The fixed axle of a hub motor lies in a seat in a 20 mm thick arm that is open at the bottom. Your part closes that seat and stops the axle from turning.

Take the axle's centre as datum. The axle is 17 mm round with two level flats at 7 mm above and below; each flat is 9.6 mm wide and runs through the arm's full thickness. The arm's lower face is 6.6 mm below the centre, so the flat stands 0.4 mm proud of it. In that face are two M6 threads, 18 mm to either side, 16 mm deep.

The motor's torque peaks at 25 N m in both directions. The wheel pushes up with 510 N, 55 mm outside the arm, so the axle also tips and its inner end bears down on your part. Free room: 29 mm to either side and 40 mm below the centre. Wet floors are close by. 2,000 a year.

Friction alone shouldn't hold the torque; the flats should. A straight bar pulled against the lower flat by two M6 screws does that, and the 0.4 mm gap makes sure that it presses on the axle first.

At 6 kN a screw the flats stay fully in contact up to 12 kN x 9.6 mm / 3 = 38 N m of torque, or 12 kN x 19 mm / 3 = 76 N m of tipping. The tipping counts from the middle of the arm: 510 N x 65 mm = 33 N m. Torque of 25 and tipping of 33 together exceed the limit by 9% (25/38 + 33/76 = 1.09); to be tested. The same force bends the bar between its screws: 6 kN x 15.6 mm = 94 N m. In a section of 19 x 12 mm that is 205 MPa, under the 235 of S235. At 10 mm thick it would be 296 and the bar would stay bent. So the thickness is 12, and the tightening torque must be controlled.

It is laser cut at 52 x 19 mm with 4 mm corners, drilled 6.6 mm in a jig, tumbled and zinc plated.

CAD program (FreeCAD, mm):

```python
"""Axle cap.

The origin is in the middle of its underside, 19 mm below the axle's centre. The top, at z = 12, bears on the axle's lower flat; y runs along the axle.
"""

import FreeCAD as App
import Part
from FreeCAD import Vector

SIDES = (-1, 1)  # left, right
CLEAR = {3: 3.4, 4: 4.5, 5: 5.5, 6: 6.6, 8: 9}  # clearance holes, ISO 273
ARM_T = 20
CAP_T = 12
CAP_PITCH = 36


def holes(shape, points, d):
    for x, y in points:
        shape = shape.cut(Part.makeCylinder(d / 2, CAP_T + 2, Vector(x, y, -1)))
    return shape


CLAMP_W = CAP_PITCH + 16

part = Part.makeBox(CLAMP_W, ARM_T - 1, CAP_T, Vector(-CLAMP_W / 2, -(ARM_T - 1) / 2, 0))
upright = [e for e in part.Edges if e.BoundBox.ZLength > CAP_T / 2]
part = part.makeFillet(4, upright)
part = holes(part, [(side * CAP_PITCH / 2, 0) for side in SIDES], CLEAR[6])

result = part
Part.show(result)
```
